A pool-floor robot's handle doubles as a fin that leans with the water. One socket holds each leg and swings with it. Heights are from the pivot axis; sideways from the leg's middle, outward positive.

- Leg: tongue 9.5 × 5.2 mm, 5 to 25.5 mm up; a 2.9 × 9.5 mm cross screw at 17 mm.
- Bearings: seats of 3.7 mm radius, from −12.5 to −10.1 and 15.6 to 18 mm.
- Stops: faces 9 mm from the axis, sloping 35° either way.
- Magnet to carry: 6 × 10 mm, fore and aft, centred at −18 mm, 10.7 mm down, kept from water.
- Weight to carry: steel pin 12 × 40 mm, from −21 to 19 mm, 22 mm down.
- A fixed flange ends at −23.3 mm.
- The bearing tray is fitted from below; its opening round the magnet's place is 10 × 18.4 mm.
- Lift: 45 N.
- 60,000 a year.

Leg, pivot, magnet and weight must keep their places to one another, so one ABS moulding carries all four.

The tongue drops into a tapered pocket, and the screw passes the near wall and bites in the tongue. Only its point enters the far wall, so the near wall, 2.2 mm thick, takes the 45 N: about 7 MPa under the screw, low for ABS. Pads round the screw stand 9 mm from the axis and land flat on the stops at 35°.

The pivot is 7 mm across, with 0.2 mm of play all round. Under 45 N the outer bearing takes 18 N, 8.5 mm from the socket's side: about 4 MPa in the cored pivot, low for ABS.

The tail is 9.2 × 17 mm, so it passes the tray's opening and clears the flange by 0.7 mm. The magnet's pocket is 13.3 mm deep, which leaves over 3 mm for epoxy on top. The steel pin is glued 7.4 mm deep and reaches out below the bearings, so it goes in only once the tray is on.

The mould parts through the pivot's axis. Side pins form the screw's hole and both pockets.

The model, in build123d:

```python
"""Handle socket. Takes a leg of the handle and swings with it; its tail carries a magnet past the Hall sensor, and the weight that rights the fin.
X points outward and Z up; the leg's middle is at X = 88.5 and the pivot's axis at Z = 92."""

from build123d import *

PILOT_D = 2.3
CLEAR_D = 3.3
LEG_X = 88.5
SOCKET_TOP_Z = 117.5
TANG_W, TANG_T, TANG_Z, HANDLE_SCREW_Z = 9.5, 5.2, 97, 109
SOCKET_W, SOCKET_T, PAD_Y, SCREW_SEAT_Y = 16.4, 11.4, 9, 5
PIVOT_Z = 92
PIVOT_D = 7
TROUGH_X0 = 78.4
TROUGH_X1 = 104.1
MAGNET_X, MAGNET_Z, MAGNET_D, MAGNET_L = 70.5, 81.3, 6, 10
WEIGHT_X = 67.5
WEIGHT_Z = 70
WEIGHT_D = 12
TAIL_T, TAIL_W = 9.2, 17
GLUE_GAP = 0.12
BASE = (Align.CENTER, Align.CENTER, Align.MIN)
TOP = (Align.CENTER, Align.CENTER, Align.MAX)
CUT = Mode.SUBTRACT
WEIGHT_SEAT = Pos(WEIGHT_X, 0, WEIGHT_Z) * Rot(0, 90, 0)
HANDLE_SCREW = Pos(LEG_X, SCREW_SEAT_Y, HANDLE_SCREW_Z) * Rot(-90, 0, 0)
MAGNET_SEAT = Pos(MAGNET_X, -MAGNET_L / 2, MAGNET_Z) * Rot(-90, 0, 0)
MAGNET_POCKET = ((MAGNET_D + GLUE_GAP) / 2, MAGNET_D / 2 + 2 * GLUE_GAP, (MAGNET_L + TAIL_W) / 2)  # radii at floor and mouth, and depth


def outline(points, plane=Plane.XZ):
    with BuildSketch(plane) as sketch:
        Polygon(*points, align=None)
    return sketch.sketch


def frustum(low, high, mode=Mode.ADD):
    """A drafted block between two rectangles (x0, x1, y0, y1, z)."""
    (x0, x1, y0, y1, z0), (u0, u1, v0, v1, z1) = sorted((low, high), key=lambda end: end[-1])
    with Locations(Pos(x0, y1, z0) * Rot(90, 0, 0)):
        Wedge(x1 - x0, z1 - z0, y1 - y0, u0 - x0, y1 - v1, u1 - x0, y1 - v0, align=None, mode=mode)


x0, x1, half = LEG_X - SOCKET_W / 2, LEG_X + SOCKET_W / 2, SOCKET_T / 2
with BuildPart() as part:
    with BuildSketch(Plane.XY.offset(PIVOT_Z)), Locations((LEG_X, 0)):
        RectangleRounded(SOCKET_W + 0.4, SOCKET_T + 0.4, 2)
    extrude(amount=SOCKET_TOP_Z - PIVOT_Z, taper=0.6)
    # Pads for the screw; they are also the stops
    with BuildSketch(Plane.XZ):
        with BuildLine():
            arch = ThreePointArc((LEG_X - 4.4, HANDLE_SCREW_Z), (LEG_X, HANDLE_SCREW_Z + 4.4), (LEG_X + 4.4, HANDLE_SCREW_Z))
            Polyline(arch @ 1, (LEG_X + 4.6, PIVOT_Z), (LEG_X - 4.6, PIVOT_Z), arch @ 0)
        make_face()
    pads = extrude(amount=PAD_Y, both=True, mode=Mode.PRIVATE)
    with BuildPart(mode=Mode.PRIVATE) as drafted:
        frustum((x0, x1, -PAD_Y, PAD_Y, PIVOT_Z), (x0, x1, 0.22 - PAD_Y, PAD_Y - 0.22, HANDLE_SCREW_Z + 5))
    add(pads & drafted.part)
    # Pivot with its two shoulders, and the tail
    r = PIVOT_D / 2
    revolve(outline([(MAGNET_X + 3, PIVOT_Z), (MAGNET_X + 3, PIVOT_Z + r), (TROUGH_X0 + 0.5, PIVOT_Z + r), (TROUGH_X0 + 0.7, PIVOT_Z + r + 1), (TROUGH_X1 - 0.7, PIVOT_Z + r + 1), (TROUGH_X1 - 0.5, PIVOT_Z + r),
                     (TROUGH_X1 + 3, PIVOT_Z + r), (TROUGH_X1 + 3.5, PIVOT_Z + r - 0.6), (TROUGH_X1 + 3.5, PIVOT_Z)]), Axis((0, 0, PIVOT_Z), (1, 0, 0)))
    a, b = TAIL_T / 2, TAIL_W / 2
    with BuildPart(mode=Mode.PRIVATE) as tail:
        with BuildSketch(Plane.YZ.offset(MAGNET_X)):
            with BuildLine():
                eye = ThreePointArc((0.4 - b, WEIGHT_Z), (0, WEIGHT_Z + 0.4 - b), (b - 0.4, WEIGHT_Z))
                Polyline(eye @ 1, (b, PIVOT_Z), (-b, PIVOT_Z), eye @ 0)
            make_face()
        extrude(amount=a, both=True)
        frustum((MAGNET_X - a, MAGNET_X + a, -b - 1, b + 1, PIVOT_Z), (MAGNET_X - a + 0.3, MAGNET_X + a - 0.3, -b - 1, b + 1, WEIGHT_Z - b), Mode.INTERSECT)
        frustum((MAGNET_X - a, MAGNET_X + a, -b, b, PIVOT_Z), (MAGNET_X - a + 0.2, MAGNET_X + a - 0.2, 0.2 - b, b - 0.2, PIVOT_Z + r + 0.5))
    add(tail.part)
    frustum((MAGNET_X - 2.4, MAGNET_X + 2.4, 2.2 - b, b - 2.2, MAGNET_Z + a + 0.3), (MAGNET_X - 2.6, MAGNET_X + 2.6, 2 - b, b - 2, PIVOT_Z + r + 0.5), CUT)
    with Locations(MAGNET_SEAT):
        Cone(*MAGNET_POCKET, align=BASE, mode=CUT)
    with Locations(WEIGHT_SEAT):
        Cone((WEIGHT_D + GLUE_GAP) / 2, WEIGHT_D / 2 + 1.2 * GLUE_GAP, MAGNET_X + a - WEIGHT_X, align=BASE, mode=CUT)
    frustum((MAGNET_X, TROUGH_X0 - 2.8, -1.5, 1.5, PIVOT_Z - 1.5), (MAGNET_X, TROUGH_X0 - 2.7, -1.6, 1.6, PIVOT_Z + r + 0.5), CUT)
    frustum((TROUGH_X0 + 1, TROUGH_X1 - 1, -1.7, 1.7, PIVOT_Z - 5), (TROUGH_X0 + 1.2, TROUGH_X1 - 1.2, -1.5, 1.5, PIVOT_Z + 1.5), CUT)
    for side in (-1, 1):
        frustum((LEG_X - 2.6, LEG_X + 2.6, *sorted((side * 4.9, side * 7.2)), PIVOT_Z), (LEG_X - 2.4, LEG_X + 2.4, *sorted((side * 5.1, side * 6.9)), HANDLE_SCREW_Z - 5), CUT)
    w, t = TANG_W / 2, TANG_T / 2
    frustum((LEG_X - w - 0.1, LEG_X + w + 0.1, -t - 0.1, t + 0.1, TANG_Z - 0.5), (LEG_X - w - 0.3, LEG_X + w + 0.3, -t - 0.3, t + 0.3, SOCKET_TOP_Z), CUT)
    with Locations(HANDLE_SCREW):
        Cylinder(3, 4, align=BASE, mode=CUT)
        Cylinder(CLEAR_D / 2, SCREW_SEAT_Y, align=TOP, mode=CUT)
        Cylinder(PILOT_D / 2, SCREW_SEAT_Y + PAD_Y, align=TOP, mode=CUT)

result = part.part
```
